- Front support of a robot foot's roll axis; it also takes the pull of the two rods that move the foot.
- Measure from the ankle centre: Y back, Z up, roll axis along Y.
- Needle cup HK1010 (10 × 14 × 10) on the roll axis, its inner end at y = −16.3. A 20 mm thrust washer bears at y = −16.
- Rod shaft: 10 mm, pressed in with 0.035 mm of interference, along X at y = −38, z = −16. Its 13 mm collar seats on the block at x = 11. The rod ends begin at x = ±22.5.
- Foot plate: top at z = −36, holes for M5 screws from below at x = 0, y = −22 and −40.
- The shin's fork straddles the block: above z = −5, stay within 12.5 mm of the roll axis.
- Loads: 2.5 kN up on the shaft, 2.0 kN down on the cup, 58 N m of roll torque.
- Road dust, dry weather.
- Yearly need: 400.

Cup and shaft hole must be square to each other and close together, so one milled block of 7075-T6 carries both.

The upright is 12 mm thick and rounded to 11 mm about the roll axis. That leaves 4 mm round the cup and fits inside the fork. The seat is 13.97 mm, tight enough for a drawn cup in aluminium. It is 10.3 mm deep, so that the cup lies 0.3 mm below the washer's face, and a smaller bore behind leaves a lip. Open in front, that 11 mm bore would let road dust into the needles. So it stops 11 mm from the washer's face: a 1 mm wall closes it, with 0.7 mm of room beyond the cup.

In front a lug 19 mm long holds the shaft over 22 mm. The 2.5 kN pull shears 3 mm of roof on two planes: 2,500 / (2 × 3 × 22) = 19 MPa. Roll torque loads the roof harder, as one rod pulls while the other pushes. Its couple peaks at the ends of the hole, at 6 × 58,000 / 22² = 719 N/mm, and shears the roof there at 719 / (2 × 3) = 120 MPa. 7075-T6 bears about 330 MPa in shear, so the roof holds.

Both M5 threads lie on the centre line. Roll torque pries about the 11 mm half width: 58 / 0.011 / 2 = 2.6 kN on each screw. The front thread's hole ends 4 mm below the shaft.

The model, in CadQuery:

```python
"""Toe block: the front pillow block of the roll axis, with a lug for the shaft that the rods pull on."""

import cadquery as cq

TIGHT = 0.03
LEAD = 0.5
PITCH = {2: 0.4, 2.5: 0.45, 3: 0.5, 4: 0.7, 5: 0.8, 6: 1.0, 8: 1.25}
HK1010 = (10, 14, 10)
CUP_SEAT = HK1010[1] - TIGHT
FOOT_SHAFT = (-38, -16)
BLOCK_IN = 16
BLOCK_T = 12
BLOCK_R = 11
FOOT_TOP = -36
FOOT_SHAFT_D = 10
CUP_SUNK = 0.3
TOE_SCREWS = [(0, -22), (0, -40)]


def bores(body, plane, points, d, depth, lead):
    """Bores with a 45 degree lead at the mouth, sunk from the given plane."""
    return body.copyWorkplane(plane).pushPoints(points).cskHole(d, d + 2 * lead, 90, depth)


def taps(body, plane, points, m, depth):
    """Blind tapped holes, drilled two pitches deeper than the thread."""
    return (
        body.copyWorkplane(plane)
        .pushPoints(points)
        .circle(m / 2)
        .cutBlind(depth)
        .pushPoints(points)
        .circle((m - PITCH[m]) / 2)
        .cutBlind(depth + 2 * PITCH[m])
    )


block = (
    cq.Workplane("XZ", origin=(0, -BLOCK_IN, 0))
    .moveTo(-BLOCK_R, FOOT_TOP)
    .lineTo(BLOCK_R, FOOT_TOP)
    .lineTo(BLOCK_R, 0)
    .threePointArc((0, BLOCK_R), (-BLOCK_R, 0))
    .close()
    .extrude(BLOCK_T)
)

far, top = FOOT_SHAFT[0] - 9, FOOT_SHAFT[1] + 8
lug = cq.Workplane("XY", origin=(0, far, FOOT_TOP)).box(
    2 * BLOCK_R, -(BLOCK_IN + BLOCK_T) - far, top - FOOT_TOP, centered=(True, False, False)
)
block = block.union(lug)

inner_face = cq.Workplane("ZX", origin=(0, -BLOCK_IN, 0))
block = bores(block, inner_face, [(0, 0)], CUP_SEAT, CUP_SUNK + HK1010[2], LEAD)
# blind: the wall keeps dust out of the needles
block = block.copyWorkplane(inner_face).pushPoints([(0, 0)]).hole(HK1010[0] + 1, BLOCK_T - 1)

block = taps(block, cq.Workplane("XY", origin=(0, 0, FOOT_TOP)), TOE_SCREWS, 5, 9.5)
block = bores(
    block, cq.Workplane("YZ", origin=(BLOCK_R, 0, 0)), [FOOT_SHAFT], FOOT_SHAFT_D, 2 * BLOCK_R, LEAD
)

result = block
```
